Program memories on a processor card are exchanged on site, so each plugs into a socket. This job is the socket's insulating body; 4,000 a year.

Datum: the board's top face at the centre of the chip's footprint. There are 28 contacts in two rows of 14, at 2.54 mm pitch, rows 15.24 mm apart. Each contact's upper part is a block 1.4 x 1.4 mm and 3.4 mm high, its top 4 mm above the board, and it must be gripped without glue.

The chip is 37.2 x 14.4 mm, and its underside lies 4.5 mm above the board. A technician levers it out from one end with a flat tool. Like sockets stand 38.1 mm away lengthwise and 17.78 mm sideways, centre to centre. At one socket a soldered ceramic chip lies beyond the other end: it begins 19.8 mm from the socket's centre, and its top there is 3.6 mm above the board. The body goes through the solder wave and a wash, then lives at up to 55 °C.

The material has to survive the solder wave and keep hold of its contacts, which PBT-GF30 does. At this number, and with 28 equal pockets, it is a moulding.

Each pocket is 1.37 mm across the rows, 0.03 mm less than the contact, so the contact presses in and stays. Between neighbours 1.14 mm of plastic remains.

The body is 35.5 mm long, 17.64 mm wide and 4 mm high. The width leaves 0.14 mm to the next socket, and 0.5 mm of wall outside the pockets.

A trough 11.6 mm wide and 1.2 mm deep runs the full length of the top. With the 0.5 mm under the chip, it gives a tool 1.7 mm of height to get in from the end that has no neighbour. The socket next to the ceramic chip has no such end, and over that chip only 0.9 mm is left. Its memory therefore comes out second: once the like socket at its other end is empty, the tool lies in that socket's trough and has the full 1.7 mm.

Two windows of 9.8 x 13.9 mm go right through the floor. They save material and let the wash reach the board. A 3 mm bar between them and a 2.3 mm bar at each end tie the two rows together.

CAD program (CadQuery, mm):

```python
"""ROM socket."""

import cadquery as cq

P = 2.54
WIDE = 6 * P
SOCKET_H = 4
CLIP = 1.4
PINCH = 0.03  # by how much a pocket is narrower than its contact

n = 28
span = WIDE
length = n / 2 * P - 0.1

socket = (
    cq.Workplane("XY")
    .box(span + 2.4, length, SOCKET_H, centered=(True, True, False))
    .faces(">Z")
    .workplane()
    .rarray(1, length / 2 - 0.8, 1, 2)
    .rect(span - 5.4, length / 2 - 3.8)
    .cutThruAll()
    .faces(">Z")
    .workplane()
    .rect(span - 3.6, length)
    .cutBlind(-1.2)
    .faces(">Z")
    .workplane()
    .rarray(span, P, 2, n // 2)
    .rect(CLIP - PINCH, CLIP)
    .cutThruAll()
)

result = socket
```
